A plain-back chuck is screwed on from behind, but the rotary table under it is closed at the back. This plate joins the two. Heights are from the table's face.
- Table: 112 mm across; a central recess 25 mm wide, 5 mm deep; three T-slots at 120°, open at the rim, 10 mm wide at the mouth, which starts at 21 mm radius with a round end, with M8 T-nuts.
- Chuck: 80 mm across; a register 55 mm wide, 4 mm deep; three M6 threads, 14 mm deep, on a 66 mm circle; a 16 mm hole through.
- The chuck must come off the table without being taken off the plate.
- Centring: within 0.02 mm of play in all.
- Load: 500 N, any way, 67 mm above the chuck's back.
- Height is scarce: 16 mm at most between table and chuck.
- Quantity: 2,000 a year.

The plate is screwed to the chuck first, from its back, and then bolted down from the front. Its 112 mm width uses the whole table face, so the cut's tipping moment rests on the widest base there is.

The M8 holes lie on a 96 mm circle. There a 13 mm head clears the 80 mm chuck by 1.5 mm and stays inside the rim. The M6 heads must vanish into the back, so they are sunk 6.5 mm. That leaves 7.5 mm of a 14 mm plate under them, and an M6 × 20 reaches 12.5 mm into the chuck.

Two spigots do the centring, each ground 0.01 mm under its recess: 24.99 mm below and 54.99 mm above. They are 4 and 3.5 mm long, shorter than their recesses, so the flat faces seat. The plate is turned from C45, drilled and ground, with a 16 mm hole to continue the chuck's.

CAD program (build123d, mm):

```python
"""Adapter."""

from build123d import *

CENTRING = 0.01  # off the ground spigots that centre the chuck
EDGE = 0.5  # chamfer of turned edges
TABLE_D = 112
TABLE_TURN = 85
RECESS_D = 25
ADAPTER_T, ADAPTER_CIRCLE = 14, 96
ADAPTER_SPIGOT, ADAPTER_REGISTER = 4, 3.5
CHUCK_BORE = 16
REGISTER_D = 55
CHUCK_CIRCLE = 66
CAP = {3: (5.5, 2.5, 3.4, 6), 4: (7, 3, 4.5, 8), 5: (8.5, 4, 5.5, 9.5), 6: (10, 5, 6.6, 11), 8: (13, 6, 9, 15)}
ADAPTER_CBORE = 6.5
FLIP = Rot(180, 0, 0)


def section(*corners):
    """The half section of a turned piece, from corners (diameter, z) or (diameter, z, chamfer)."""
    with BuildSketch(Plane.XZ) as sketch:
        Polygon(*[(d / 2, z) for d, z, *_ in corners], align=None)
        for d, z, size in [corner for corner in corners if len(corner) == 3]:
            chamfer(sketch.vertices().sort_by_distance((d / 2, z, 0))[0], size)
    return sketch.sketch


spigot, register = -ADAPTER_SPIGOT, ADAPTER_T + ADAPTER_REGISTER
with BuildPart() as adapter:
    revolve(section((CHUCK_BORE, spigot), (RECESS_D - CENTRING, spigot, EDGE), (RECESS_D - CENTRING, 0), (TABLE_D, 0, EDGE), (TABLE_D, ADAPTER_T, 1),
                    (REGISTER_D - CENTRING, ADAPTER_T), (REGISTER_D - CENTRING, register, EDGE), (CHUCK_BORE, register)), Axis.Z)
    with PolarLocations(ADAPTER_CIRCLE / 2, 3, TABLE_TURN):
        Hole(CAP[8][2] / 2)
    with Locations(FLIP), PolarLocations(CHUCK_CIRCLE / 2, 3):
        CounterBoreHole(CAP[6][2] / 2, CAP[6][3] / 2, ADAPTER_CBORE)

result = adapter.part
```
